Design an upper shelf for a plant cart; two go on each cart, so 60 a year. It carries 25 kg spread over trays, at most three of 510 x 256 in a row, and should sag no more than 10 mm.

Zero is the cart's middle, y to the rear. Two rails, 18 wide, run under the shelf at x = ±272. They have M5 threads at y = −190, −50, 90, 230 and 365. Behind y = 417 they bend inward, with one more thread each at x = ±197, y = 566. Round posts of 15 diameter, or washers as wide on the top shelf, pass through the sheet at x = ±272, y = −250 and 405, and must seat on the rails. A signal lamp stands in front, its back at y = −312. The cart turns on the spot in narrow aisles, so corners far from the middle are unwelcome. Expect water and soil.

Sag decides the thickness, not strength. Over the 544 between rails, 250 N on a 700 long plain sheet of 2.5 mm 5052 gives 5 x 250 x 544³/(384 x 70,000 x 911) = 8 mm, and its own weight adds about 1. In 2 mm the load alone would give 16. The stress is only some 23 MPa.

Three trays need 768 plus gaps. The sheet runs at its full 600 width from y = −280 to 420, then tapers to 390 wide and ends at 612. The taper follows the bent rails and trims the corners that swing out furthest. The last tray's rim overhangs the taper slightly, but its cells still stand on the sheet.

A 12 high lip at each end keeps trays from sliding off and stiffens the edge. The 16 mm holes let posts and washers through to the rails, and twelve 5.5 holes take the screws. It is laser-cut, folded twice and powder coated.

The model, in build123d:

```python
"""Shelf."""

import math
from build123d import *

CLEAR = {3: 3.4, 4: 4.5, 5: 5.5, 6: 6.6, 8: 9, 10: 11}
RAIL_X = 272
RAIL_REAR = 417
RAIL_BEND = 30
RAIL_BEND_R = 72
TAIL_SCREW_AT = 130
SHELF_T, SHELF_X, SHELF_FRONT, SHELF_REAR, TAIL_X, TAIL_Y, SHELF_LIP = 2.5, 300, -280, 420, 195, 612, 12
SHELF_LIP_R = 6
POST_YS, SHELF_SCREW_YS = (-250, 405), (-190, -50, 90, 230, 365)
POST_HOLE = 16


def outline(*corners, mode=Mode.ADD):
    """A polygon in the open sketch; a third number rounds that corner."""
    with BuildSketch(mode=Mode.PRIVATE) as shape:
        Polygon(*[c[:2] for c in corners], align=None)
        for corner in corners:
            if len(corner) > 2 and corner[2]:
                fillet(shape.vertices().sort_by_distance((*corner[:2], 0))[0], corner[2])
    add(shape.sketch, mode=mode)


def both_sides(*corners):
    """The corners of a symmetric outline, from those of its +x half."""
    return [*corners, *[(-c[0], *c[1:]) for c in reversed(corners)]]


def plate(plane, t, *corners, mode=Mode.ADD):
    with BuildSketch(plane) as sketch:
        outline(*corners)
    extrude(sketch.sketch, amount=t, dir=plane.z_dir, mode=mode)


def holes(plane, spots, d, depth, travel=0, angle=0):
    """Holes from the plane along its normal; with travel they are slots."""
    with BuildSketch(plane) as sketch:
        with Locations(*spots):
            SlotCenterToCenter(travel, d, rotation=angle) if travel else Circle(d / 2)
    extrude(sketch.sketch, amount=depth, dir=plane.z_dir, mode=Mode.SUBTRACT)


def fold(plane, a, b, angle, t, radius=None):
    """Bends the sheet on plane along its edge a to b, inside radius t unless given. Gives the next leg's plane: x along the bend, y away from it."""
    start, end, radius = plane.from_local_coords(a), plane.from_local_coords(b), radius or t
    edge = Plane(start, x_dir=end - start, z_dir=plane.z_dir)
    axis = Axis(start + plane.z_dir * (radius + t if angle > 0 else -radius), edge.x_dir * math.copysign(1, angle))
    section = Face(Wire.make_polygon([start, end, end + plane.z_dir * t, start + plane.z_dir * t]))
    revolve(section, axis, abs(angle))
    turn = Axis((0, 0, 0), axis.direction)
    return Plane(axis.position + (start - axis.position).rotate(turn, abs(angle)), x_dir=edge.x_dir, z_dir=plane.z_dir.rotate(turn, abs(angle)))


def flange(plane, a, b, angle, t, length, r=0, spread=0):
    """A bend and its square leg; r rounds the free corners, spread widens the leg past the bend."""
    leg, w = fold(plane, a, b, angle, t), math.dist(a, b)
    steps = [(w + spread, t), (-spread, t)] if spread else []
    plate(leg, t, (0, 0), (w, 0), *steps[:1], (w + spread, length, r), (-spread, length, r), *steps[1:])
    return leg


POSTS = [(x, y) for x in (-RAIL_X, RAIL_X) for y in POST_YS]
SHELF_SCREWS = [(x, y) for x in (-RAIL_X, RAIL_X) for y in SHELF_SCREW_YS]
TAIL_START = Pos(-RAIL_BEND_R, RAIL_REAR) * Rot(0, 0, RAIL_BEND) * Pos(RAIL_BEND_R, 0)  # on a rail, where its bend ends
TAIL_SCREW = tuple((TAIL_START * Pos(0, TAIL_SCREW_AT)).position)[:2]
TAIL_SCREWS = [(side * (RAIL_X + TAIL_SCREW[0]), TAIL_SCREW[1]) for side in (-1, 1)]
screw_hole = CLEAR[5]

front, rear, leg = SHELF_FRONT + 2 * SHELF_T, TAIL_Y - 2 * SHELF_T, SHELF_LIP - 2 * SHELF_T
with BuildPart() as shelf:
    plate(Plane.XY, SHELF_T, *both_sides((SHELF_X, front), (SHELF_X, SHELF_REAR, 10), (TAIL_X, rear - 10), (TAIL_X, rear)))
    flange(Plane.XY, (SHELF_X, front), (-SHELF_X, front), 90, SHELF_T, leg, r=SHELF_LIP_R)
    flange(Plane.XY, (-TAIL_X, rear), (TAIL_X, rear), 90, SHELF_T, leg, r=SHELF_LIP_R)
    holes(Plane.XY, POSTS, POST_HOLE, SHELF_T)
    holes(Plane.XY, SHELF_SCREWS + TAIL_SCREWS, screw_hole, SHELF_T)

result = shelf.part
```
